This part is the floor of the equipment stack on a pipe crawler, 50 a year. Datum: the centreline, midway between two support bars; X forward.

Below: bars at X ±64, each with M4 threads at Y ±30, 7 mm of screw to go in from M4 x 12. Two side plates reach out to Y ±58; their top edges are level with the bars and step up at X = 94.

Above: a flat-bottomed battery box, 135 x 110 mm, centred at X = −4.5. It is held from below by M3 screws at X −49.5 and 40.5, Y ±44. Its lid has two M3 cap screws with 5.5 mm heads, at X −77, Y ±42, which a driver must reach from underneath. Their heads sit 58 mm above the plate, and with the stack on the crawler the hull leaves 48 mm free below it. Behind it a post stands on X −102 to −78, held from below by two M5 x 12 screws at X −94 and −83, Y 3, which need 7 mm in the post.

A 3 g knock on the post gives 5 N m at its foot, fore and aft. Damp air.

A flat plate with holes is a laser job, so I use 5052 sheet and add only the countersinks afterwards.

The screws set the thickness. M4 x 12 with 7 mm in the bars and M5 x 12 with 7 mm in the post both ask for 5 mm. The post's foot overhangs the rear bar by less than 40 mm. If only 50 mm of the width works, 5 N m bends it at 24 MPa.

The plate is 192 x 116 mm, from X −102 to 90. It covers the side plates' top edges, so they carry it along both sides too, and it stops 4 mm before they step up.

The four bar screws are countersunk, because the battery box sits flat on or beside them. Their cones are 2.2 mm deep and leave 2.8 mm of plate.

Under the lid's two rear screws I cut 8 mm holes. A driver passes, and so does the 5.5 mm head, so the lid comes off with the box still bolted down. But the driver must reach 63 mm up from the plate's underside, and the hull leaves it only 48 mm to get in, so the stack has to be lifted off the crawler first.

The model, in build123d:

```python
"""Deck, about the middle of its underside, which lies 6 mm behind the brief's datum; X forward, Z up.
CAVITY_X, DECK_ENDS, GREY_X and REAR_PIVOT count X from the crawler's middle axle, 98 mm ahead of that datum."""

from functools import cache
from build123d import *

CLEARANCE = {2: 2.4, 2.5: 2.9, 3: 3.4, 4: 4.5, 5: 5.5, 6: 6.6, 8: 9}  # ISO 273
BOTH = (1, -1)


def four(u, v):
    return [(a * u, b * v) for a in BOTH for b in BOTH]


CAVITY_X = -35
LID_SCREW_PITCH = 42
LID_ROW = [CAVITY_X + k * LID_SCREW_PITCH for k in range(-3, 4)]
FOOT_ROW = LID_ROW[:4]  # four screws along the crawler's hull; their middle is the brief's datum
FRAME_X, FRAME_Y = sum(FOOT_ROW) / len(FOOT_ROW), 54
SIDE_T = 4
DECK_T = 5
DECK_ENDS = (-200, -8)
CROSS_X = [FRAME_X + s * 64 for s in BOTH]
DECK_SCREW_Y = 30
GREY_X = -102.5
GREY = (135, 110, 72)
GREY_SCREWS = four(45, 44)
GREY_EAR_R = 5
DRIVER_HOLE = 8
GREY_EARS = [(-GREY[0] / 2 - GREY_EAR_R, s * 42) for s in BOTH]
REAR_PIVOT = (-228, 225)
LUG_Y = -3
LUG_T = 12
POST_SCREWS = (36, 47)


def turned(profile):
    """The solid that a half section of (radius, z) corners sweeps about Z."""
    with BuildPart() as piece:
        with BuildSketch(Plane.XZ):
            Polygon(*profile, align=None)
        revolve(axis=Axis.Z)
    return piece.part


def cut(places, shape):
    """Takes a hole of that shape out of the piece at each place."""
    with Locations(*places):
        add(shape, mode=Mode.SUBTRACT)


@cache
def hole(*steps, lead=0, point=False):
    """A stepped hole down from z = 0; steps are (diameter, depth), with a chamfer at the mouth and a drill's point if asked."""
    profile, z = [(0, 0)], 0
    if lead:
        profile, z = profile + [(steps[0][0] / 2 + lead, 0)], -lead
    for d, depth in steps:
        profile, z = profile + [(d / 2, z), (d / 2, -depth)], -depth
    return turned(profile + [(0, z - point * 0.3 * steps[-1][0])])


def countersunk(m, depth):
    return hole((CLEARANCE[m], depth), lead=(2.24 * m - CLEARANCE[m]) / 2)


def plain(m, depth):
    return hole((CLEARANCE[m], depth))


def track(length, width, radius, grow=0):
    """A rounded rectangle, grown all round; a full radius makes it a slot."""
    with BuildSketch() as sketch:
        if length == width == 2 * radius:
            Circle(radius + grow)
        elif width == 2 * radius:
            SlotOverall(length + 2 * grow, width + 2 * grow)
        else:
            RectangleRounded(length + 2 * grow, width + 2 * grow, radius + grow)
    return sketch.sketch


DECK_X, LUG_MIDDLE = sum(DECK_ENDS) / 2, LUG_Y + LUG_T / 2
DECK_SCREWS = [(x, s * DECK_SCREW_Y) for x in CROSS_X for s in BOTH]

with BuildPart() as piece:
    extrude(track(DECK_ENDS[1] - DECK_ENDS[0], 2 * (FRAME_Y + SIDE_T), 4), DECK_T)
    cut([Pos(x - DECK_X, y, DECK_T) for x, y in DECK_SCREWS], countersunk(4, DECK_T))
    cut([Pos(GREY_X + x - DECK_X, y, DECK_T) for x, y in GREY_SCREWS], plain(3, DECK_T))
    cut([Pos(REAR_PIVOT[0] + x - DECK_X, LUG_MIDDLE, DECK_T) for x in POST_SCREWS], plain(5, DECK_T))
    cut([Pos(GREY_X + x - DECK_X, y, DECK_T) for x, y in GREY_EARS], hole((DRIVER_HOLE, DECK_T)))

result = piece.part
```
